- Covers leads, hoses and a laser fiber where they cross the flat top of a motor housing on a moving gantry.
- Datum: that top, and the edge of a chain tray lying on it. From the tray's edge the flat reaches 113 mm outward; then the housing's rounded edge begins.
- Lengthwise, the space lies between an upright housing wall and a separate end plate, 259 mm apart.
- The bundle crosses from side to side, 21 to 41 mm above the top and 87 mm wide. Its middle is 68.5 mm from the upright wall.
- The housing beside it is 133 mm high; the box should not stand above it.
- Nothing may chafe as the gantry accelerates.
- One per machine, 150 a year.

An upside-down channel does the job with two bends: the upright wall closes one end and the end plate the other. It is laser-cut from 1.5 mm DC01, brushed, bent, welded to the housing and powder-coated.

It is 109 mm wide. With its inner leg 3 mm from the tray, its outer leg still lands on the flat, just before the rounded edge, so both legs can be welded without shaping. Its height of 118 mm keeps it 15 mm below the housing beside it.

Each leg has a window of 112 x 40 mm with 10 mm corners, starting 8 mm above the top. A grommet strip takes 2 mm all round and leaves 108 x 36 mm for a bundle of 87 x 20 mm. The windows face each other, so the fiber passes straight through without an extra bend. The 8 mm sill keeps each leg in one piece along its weld.

The model, in CadQuery:

```python
"""Cable box, drawn where it stands on the machine: the motor housing's top lies at z = 1062, the tray's edge at x = -1000
with outward toward -X, and the upright wall's face at y = 119.5."""

import cadquery as cq

SKIN = 1.5
EDGE_BREAK = 0.3  # on the cut edges of sheets that a hand meets
HOOD_Y, HOOD_STEP_Y = (-160, 380), 118
MOTOR_BOX_TOP = 1062
X_CHAIN_Y = 188


def about(middle, size):
    return middle - size / 2, middle + size / 2


def long(span):
    return span[1] - span[0]


def block(x, y, z):
    """A box over a span of each axis."""
    return cq.Workplane("XY").box(long(x), long(y), long(z), centered=False).translate((x[0], y[0], z[0]))


MOTOR_WRAP_Y = (HOOD_STEP_Y, HOOD_Y[1] - SKIN)
CABLE_BOX_X, CABLE_BOX_TOP, CABLE_BOX_WAY = (-1112, -1003), 1180, (about(X_CHAIN_Y, 112), (MOTOR_BOX_TOP + 8, MOTOR_BOX_TOP + 48), 10)

# A sheet bent to a U, open at the bottom
outside = block(
    CABLE_BOX_X, (HOOD_STEP_Y + SKIN, MOTOR_WRAP_Y[1]), (MOTOR_BOX_TOP, CABLE_BOX_TOP)
).edges("|Y and >Z").fillet(2 * SKIN)
inside = block(
    (CABLE_BOX_X[0] + SKIN, CABLE_BOX_X[1] - SKIN),
    (HOOD_STEP_Y, MOTOR_WRAP_Y[1] + 1),
    (MOTOR_BOX_TOP - 1, CABLE_BOX_TOP - SKIN),
).edges("|Y and >Z").fillet(SKIN)

way_y, way_z, way_radius = CABLE_BOX_WAY
way = block((CABLE_BOX_X[0] - 1, CABLE_BOX_X[1] + 1), way_y, way_z).edges("|X").fillet(way_radius)

box = outside.cut(inside).cut(way)

# Chamfers the cut edges on both faces of the sheet, not those across its thickness or along its bends
box = (
    box.edges()
    .filter(lambda e: e.Length() > 1.1 * SKIN)
    .filter(lambda e: e.BoundingBox().ylen < 1 or e.Center().z < way_z[1] + 1)
    .chamfer(EDGE_BREAK)
)

result = box
```
